Fuel tank, battery and rinse tank stand in one row across the deck of a field robot. Straps and clamps hold them down, but they must not creep forward or aft when it brakes or climbs. Design the stop; one goes on each side of the row.

From the row's centre line, the faces of all three lie 121 mm out. The row is 1,080 mm long, with the battery in the middle. The deck has M6 nuts 140 mm from the centre line: one at mid-length and one 430 mm either way. Full, the row weighs about 87 kg; the machine brakes at up to 5.3 m/s². The two outer tanks are soft plastic, and their long lower edges are rounded to 35 mm. Expect vibration, and some spilled fuel and water.

Braking pushes with 87 × 5.3 = 460 N, spread along a metre. A light angle is enough, laser-cut and bent once from 2 mm DC01, then powder coated.

The upright is 45 mm high, so its top 10 mm touches the tanks' flat faces, above their rounded edges. It backs the plastic tanks over a long line instead of at points that would dent them. Only the three screws hold the foot, and at each about 76 mm of the bend does the work, four times the screw's distance from the tanks' faces. Even if the whole force acted at the upright's upper edge, the bend would see 460 × 45 / (3 × 76 × 2² / 6) = 136 MPa. DC01 may yield from 140 MPa, so 2 mm is just enough.

At 1,000 mm the rail runs past the battery and along nearly all of both tanks, so one piece serves all three. The foot is 30 mm wide and points away from the row, where a spanner reaches the screws with the tanks in place. Three 6.6 mm holes, 19 mm from the tanks' faces, meet the deck's nuts. Both rails are the same piece, turned round.

The model, in build123d:

```python
"""Tank rail."""

from itertools import pairwise
from build123d import *

CUT = Mode.SUBTRACT
SHEET = 2
THICK = 12
CLEAR = {3: 3.4, 4: 4.5, 5: 5.5, 6: 6.6, 8: 9, 10: 11, 12: 13.5, 20: 22}
CAN_W = 242
STRAP_FOOT = 30
STRAP_HOLE = 19
RAIL_HALF, RAIL_H, RAIL_Y = 500, 45, (-430, 0, 430)


def outline(*corners):
    """A face through corners (u, v), or (u, v, radius) where they are rounded."""
    with BuildSketch() as sketch:
        with BuildLine():
            FilletPolyline(*[c[:2] for c in corners], radius=[c[2] if len(c) > 2 else 0 for c in corners], close=True)
        make_face()
    face = sketch.face()
    return Sketch([face if face.normal_at().Z > 0 else -face])


def inside(path, t):
    """The polyline t to the left of this one."""
    lefts = [(Vector(b) - Vector(a)).normalized().rotate(Axis.Z, 90) for a, b in pairwise(path)]
    shifts = [lefts[0], *((a + b) / (1 + a.dot(b)) for a, b in pairwise(lefts)), lefts[-1]]
    return [(p[0] + t * s.X, p[1] + t * s.Y) for p, s in zip(path, shifts)]


def bent(path, t, r=None):
    """The section of a sheet that lies to the left of path, with inside radius r at each bend, or that of a corner (u, v, radius)."""
    radii, path = [p[2] if len(p) > 2 else r or t for p in path[1:-1]], [p[:2] for p in path]
    left = [(Vector(b) - Vector(a)).cross(Vector(c) - Vector(b)).Z > 0 for a, b, c in zip(path, path[1:], path[2:])]
    near = zip(path, [0, *(radius + t * turn for radius, turn in zip(radii, left)), 0])
    far = zip(inside(path, t), [0, *(radius + t * (not turn) for radius, turn in zip(radii, left)), 0])
    return outline(*[(*p, radius) for p, radius in [*near, *list(far)[::-1]]])


def holes(d, points, plane=Plane.XY, depth=THICK):
    """Feature: holes from points (u, v) of a plane, along its normal."""
    add([Solid.make_cylinder(d / 2, depth, Plane(plane.from_local_coords(p), z_dir=plane.z_dir)) for p in points], mode=CUT)


with BuildPart() as rail:
    extrude(Plane.XZ * bent([(CAN_W / 2, RAIL_H), (CAN_W / 2, 0), (CAN_W / 2 + STRAP_FOOT, 0)], SHEET), RAIL_HALF, both=True)
    holes(CLEAR[6], [(CAN_W / 2 + STRAP_HOLE, y) for y in RAIL_Y])

result = rail.part
```
